Design the block that anchors one arm of a drone in its frame. The datum is the centre of its front face, on the arm's axis.

The frame is two flat plates, 25 above and 25 below the axis, each with 4.5 mm holes 7 and 45 behind the face, 17 either side. The arm's socket is an aluminium tube, 38 outside over its last 40 mm, then stepping up to 40. It enters from the front and stays for good. A vertical 5 mm dowel, 7 behind the face, secures it through clearance holes in the tube.

On the lower plate, screw heads 7.6 across and 2.2 high stand 35 or 47 behind the face, up to 4.2 off centre. The one at 47 is tightened from above with the block in place. A plastic housing stands 22 from the axis on one side.

The rotors lift with 130 N, 445 in front of the face. It works outdoors and wet; 400 a year.

The arm puts 130 N × 0.445 m = 58 N m into the block. Over the 50 mm between the plates that is about 1.2 kN each way, shared by four M4 screws per plate. I mill the block from 6061-T6, 52 long, 44 wide and 50 high, so that it fills the gap and carries the load straight into both plates.

The bore is 38.1, which leaves 0.05 a side for glue. It leaves side walls of 2.95 mm. The threads sit in the corners, where the round bore leaves most metal, and are 7.6 deep. The dowel hole is 4.98 for a press fit.

A channel 24 wide and 3.5 deep clears the screw heads over the rear 38 mm. I cut it above and below, so the block fits either way up and serves all four roots. At the back, an 11 mm deep notch runs through the full height and lets a driver reach the rearmost screw.

CAD program (CadQuery, mm):

```python
"""Root bracket."""

import cadquery as cq

PITCH = {4: 0.7}
CORE = {4: 3.3}
RUN_OUT = 3  # pitches drilled past a blind thread
PIN_HOLE = 4.98
BOND = 0.2
LEAD_IN = 0.5
FRAME_H = 50
ROOT_L = 52
ROOT_W = 44
ROOT_PIN_X = -7
ROOT_SPOTS = [(x, y) for x in (-45, -7) for y in (-17, 17)]
SLEEVE_SEAT_D = 38
ROOT_BORE, ROOT_CHANNEL_H = SLEEVE_SEAT_D + BOND / 2, 3.5
ROOT_TAP, ROOT_TAP_DEPTH = 4, 7.6


def tapped(spots, d, depth):
    """Blind threads from the top face, with the core hole below them."""
    return (
        cq.Workplane("XY", origin=(0, 0, FRAME_H / 2))
        .pushPoints(spots)
        .circle(d / 2)
        .extrude(-depth)
        .pushPoints(spots)
        .circle(CORE[d] / 2)
        .extrude(-(depth + RUN_OUT * PITCH[d]))
    )


body = (
    cq.Workplane("YZ")
    .rect(ROOT_W, FRAME_H)
    .extrude(-ROOT_L)
    .edges("|X")
    .fillet(1.5)
    .cut(cq.Workplane("YZ").circle(ROOT_BORE / 2).extrude(-ROOT_L))
)
body = (
    body.faces(">X")
    .edges("%CIRCLE")
    .edges(cq.selectors.RadiusNthSelector(-1))
    .chamfer(LEAD_IN)
)

# room for the screw heads on the lower plate
channel = (
    cq.Workplane("XY")
    .box(76, 24, 2 * ROOT_CHANNEL_H)
    .edges("|Z")
    .fillet(6)
    .translate((-ROOT_L, 0, FRAME_H / 2))
)
body = body.cut(channel).cut(channel.mirror("XY"))

# and a way for their driver
driver = (
    cq.Workplane("XY")
    .box(22, 24, 2 * FRAME_H)
    .edges("|Z")
    .fillet(6)
    .translate((-ROOT_L, 0, 0))
)
body = body.cut(driver)

root_taps = tapped(ROOT_SPOTS, ROOT_TAP, ROOT_TAP_DEPTH)
body = body.cut(root_taps).cut(root_taps.mirror("XY"))

root_pin_hole = (
    cq.Workplane("XY", origin=(ROOT_PIN_X, 0, 0))
    .circle(PIN_HOLE / 2)
    .extrude(FRAME_H, both=True)
)
result = body.cut(root_pin_hole)
```
